A rover's wheel rim is split into two dishes that stand back to back. This is the one on the hull's side. Datum is the plane where they touch.

The hub's flange, 116 mm across, lies against this dish on the hull's side, and its 38 mm boss passes through. Five M5 screws on a 100 mm circle come through both dishes into the hub. The tyre is a 13 x 3.50-6 with an inner tube. Its bead sits on 152.4 mm diameter, about 17 to 23 mm from the datum, and needs a flange beyond that. The hull's side is 50 mm from the datum. The valve is in the other dish.

Air at 1.5 bar pushes the dishes apart with about 4.5 kN. In a skid the ground adds 650 N sideways at 165 mm radius. Mud and stones are normal. We need 240 a year, and press tools are out of reach.

A round shell at 240 a year without press tools is a job for spinning over a mandrel. Spinning wants a shape that only opens outward, and this one does: flat centre, leaning wall, bead seat, then a flared flange that ends 35 mm from the datum, 15 mm clear of the hull.

The sheet is 2.5 mm S355. Air pushes this dish onto the hub's flange, so it bends at that flange's edge, with some 7 mm to the wall. Spread round the 364 mm edge, 4.5 kN gives 83 MPa. The skid's 107 N m adds about 68 MPa at the worst point. The sum is under half the yield strength, which leaves room for kerbs.

The flat is wide enough for the 116 mm hub flange inside the 5 mm corner radius. The centre hole is 38.5 mm for the boss, and the five screw holes are 5.5 mm. The dish is tumbled, since hands meet its edge, and powder coated.

The part in build123d (millimetres):

```python
"""Inner rim dish."""

from functools import cache
from math import atan2, cos, radians, sin
from build123d import *

DISH_T = 2.5
RIM_PCD = 100
RIM_SCREWS = 5
BEAD_SEAT = 152.4
VALVE_D, VALVE_R, VALVE_Z = 10.5, 66.5, 9  # the rim's hole for a TR87 valve
HUB_BOSS = 38
SEAT_R = BEAD_SEAT / 2 - DISH_T
DISH = [(HUB_BOSS / 2 + 0.25, DISH_T), (65, DISH_T, 5), (68, 17, 4.5), (SEAT_R, 18.5, 3.5), (SEAT_R, 25, 4.5), (89.5, 35)]  # the face that is seen
CLEAR = {2: 2.2, 3: 3.4, 4: 4.5, 5: 5.5, 6: 6.6}
DOWN = (Align.CENTER, Align.CENTER, Align.MAX)


def outline(corners, plane=Plane.XY):
    """A closed sketch through corners (x, y); a third number rounds the corner, or chamfers it if it is negative."""
    if sum(a[0] * b[1] - b[0] * a[1] for a, b in zip(corners, [*corners[1:], corners[0]])) < 0:
        corners = corners[::-1]
    with BuildSketch(plane) as shape:
        Polygon(*[c[:2] for c in corners], align=None)
        for x, y, size in (c for c in corners if len(c) > 2):
            corner = shape.vertices().sort_by_distance((x, y))[0]
            fillet(corner, size) if size > 0 else chamfer(corner, -size)
    return shape.sketch


def beside(path, thickness):
    """The other face of a sheet that lies to the right of a path of corners."""
    ways = [atan2(b[1] - a[1], b[0] - a[0]) for a, b in zip(path, path[1:])]
    out = []
    for (x, y, *radius), a, b in zip(path, [ways[0], *ways], [*ways, ways[-1]]):
        reach = thickness / cos((b - a) / 2)
        out.append((x + reach * sin((a + b) / 2), y - reach * cos((a + b) / 2), *(r + (thickness if b > a else -thickness) for r in radius)))
    return out


def polar(r, angle):
    return r * cos(radians(angle)), r * sin(radians(angle))


def circle_of(pcd, count, start):
    return [polar(pcd / 2, start + k * 360 / count) for k in range(count)]


def on(points, z, flip=False):
    return [Location((x, y, z), (180 * flip, 0, 0)) for x, y in points]


def spoke(r, z, angle):
    """A place on a barrel, with its z pointing outward."""
    return Rot(0, 0, angle) * Location((r, 0, z), (0, 90, 0))


def holes(places, d, depth):
    with Locations(*places):
        Cylinder(d / 2, depth, align=DOWN, mode=Mode.SUBTRACT)


RIM_HOLES = circle_of(RIM_PCD, RIM_SCREWS, 0)
VALVE = spoke(-VALVE_R, VALVE_Z, 0)
VALVE_HOLE, VALVE_DEEP = VALVE * Pos(0, 0, 4), 9


@cache
def make_rim_dish(valve=True):
    with BuildPart() as dish:
        revolve(outline(DISH + beside(DISH, DISH_T)[::-1], Plane.XZ), Axis.Z)
        holes(on(RIM_HOLES, DISH_T), CLEAR[5], DISH_T)
        if valve:
            holes([VALVE_HOLE], VALVE_D, VALVE_DEEP)
    return dish.part


result = make_rim_dish(False)
```
